Design the upright of a reading lamp. It stands on the base and carries a horizontal arm, which holds the lamp's head.

- Datum: the base's flat top. The arm's centre line is 830 mm above it.
- The arm will be cut from whatever section you choose, and meets this part in a sharp corner, permanently joined.
- A plug tapped M10 will be made to suit the foot and joined inside it. A bolt then pulls the foot against the base with 4,000 N.
- Worst load: 62 N straight down on the arm, 150 mm in front of the upright's centre line. The top may lean 1.5 degrees at most.
- It is in full view, in dark bronze. Rooms are dry but damp-mopped, and scratches must not rust.
- 10,000 a year, at low cost.

The load gives a steady 62 N x 150 mm = 9.3 N m over the whole height, so stiffness decides the section. Square brass tube, 17.46 mm (11/16 in) with a 1.5 mm wall, has a second moment of 4,100 mm⁴. Its top leans 9,300 x 830/(110,000 x 4,100) = 0.017 rad, or 1.0 degree, at a stress of 20 MPa. A 12.7 mm tube with the same wall would lean 2.8 degrees, and its 9.7 mm bore could not take an M10 plug.

Brass doesn't rust where it is scratched, and it solders well. Stock tube needs no tooling: it is sawn square at the foot and mitred at 45 degrees at the top, where the cut crosses the centre line at 830 mm. An arm with the same mitre closes the corner. The foot's 95 mm² carries the bolt's 4,000 N at 42 MPa. The lacquer goes on after soldering.

The model, in CadQuery:

```python
"""Post."""

import cadquery as cq

BASE_H = 36
TUBE, TUBE_WALL, TUBE_R = 17.462, 1.5, 1
ARM_Z = 866
length = ARM_Z - BASE_H

tube = (
    cq.Workplane("XY")
    .rect(TUBE, TUBE)
    .extrude(length + TUBE)
    .edges("|Z")
    .fillet(TUBE_R)
)
bore = (
    cq.Workplane("XY")
    .rect(TUBE - 2 * TUBE_WALL, TUBE - 2 * TUBE_WALL)
    .extrude(length + TUBE)
)

# 45 degree mitre at the top
mitre = (
    cq.Workplane("YZ")
    .polyline([
        (-2 * TUBE, length - 2 * TUBE),
        (2 * TUBE, length + 2 * TUBE),
        (-2 * TUBE, length + 2 * TUBE),
    ])
    .close()
    .extrude(TUBE, both=True)
)

result = tube.cut(bore).cut(mitre)
```
